Background: a 41 kg spraying drone lands on two tubular skids, on anything from concrete to stubble. Each skid stands on two feet, which are this part.

- Skid tube: 28.575 mm outside, smooth aluminium.
- Each foot sits on a straight run about 58 mm long, with bends at both ends. It can be put on only from the tube's open end, past a bend of 63 mm radius. On a finished skid that end holds a pinned aluminium socket with a head 30 mm across, and the left front leg carries two cable ties for the radars' leads.
- It must keep the tube clear of the ground and stay where it is put.
- Hard landing: 608 N on one foot.
- Sun, rain, pesticide and up to 45 °C.
- Mechanics replace worn feet themselves.
- 1,200 a year.

A closed rubber sleeve answers all of this with one piece and no fastener. Its bore is 28 mm on a 28.575 mm tube, so it is stretched by 2% and grips. Soapy water lets it slide along the tube and round the bend, and a worn one comes off the same way, once the skid is unbolted and, at the left front, the two cable ties are cut. The socket stays in: the foot stretches by 7% to pass over its head, and so does the new one.

The outside is 48 mm, which leaves 9.7 mm of rubber under the tube to crush on landing and to wear. A length of 48 mm fits the straight run. The outer edges are rounded to 4 mm, so that they don't catch on stubble or tear when the drone is dragged.

Because the foot is round, it has no right way up. A mechanic can turn it to a fresh side when one has worn flat.

I mould it in EPDM, which stands sun, ozone and water-based sprays. The shape needs only a simple mould with a core pin.

The part in build123d (millimetres):

```python
"""Rubber foot."""

from math import radians, sin, tan
from build123d import *

FOOT_D = 48
FOOT_L = 48


def outline(points, plane=Plane.XY):
    """A closed outline through (x, y) or (x, y, corner radius)."""
    corners, edges, ends = [Vector(*p[:2]) for p in points], [], []
    for k, point in enumerate(points):
        at, radius = corners[k], point[2] if len(point) > 2 else 0
        back, on = (corners[k - 1] - at).normalized(), (corners[(k + 1) % len(points)] - at).normalized()
        half = radians(back.get_angle(on)) / 2
        run = radius / tan(half) if radius else 0
        ends.append((at + back * run, at + (back + on).normalized() * (radius / sin(half) - radius) if radius else None, at + on * run))
    for k, (first, middle, last) in enumerate(ends):
        if middle:
            edges.append(Edge.make_three_point_arc(first, middle, last))
        if (ends[(k + 1) % len(ends)][0] - last).length > 1e-6:
            edges.append(Edge.make_line(last, ends[(k + 1) % len(ends)][0]))
    face = Face(Wire(edges))
    return plane * (face if face.normal_at().Z > 0 else -face)


def turn_z(profile):
    """Revolves (diameter, z) about Z."""
    revolve(outline([(d / 2, z) for d, z in profile], Plane.XZ), Axis.Z)


FOOT_BORE = 28

with BuildPart() as foot:
    turn_z([(FOOT_BORE, -FOOT_L / 2), (FOOT_D, -FOOT_L / 2), (FOOT_D, FOOT_L / 2), (FOOT_BORE, FOOT_L / 2)])
    fillet(foot.edges().filter_by(GeomType.CIRCLE).group_by(SortBy.RADIUS)[-1], 4)

result = foot.part
```
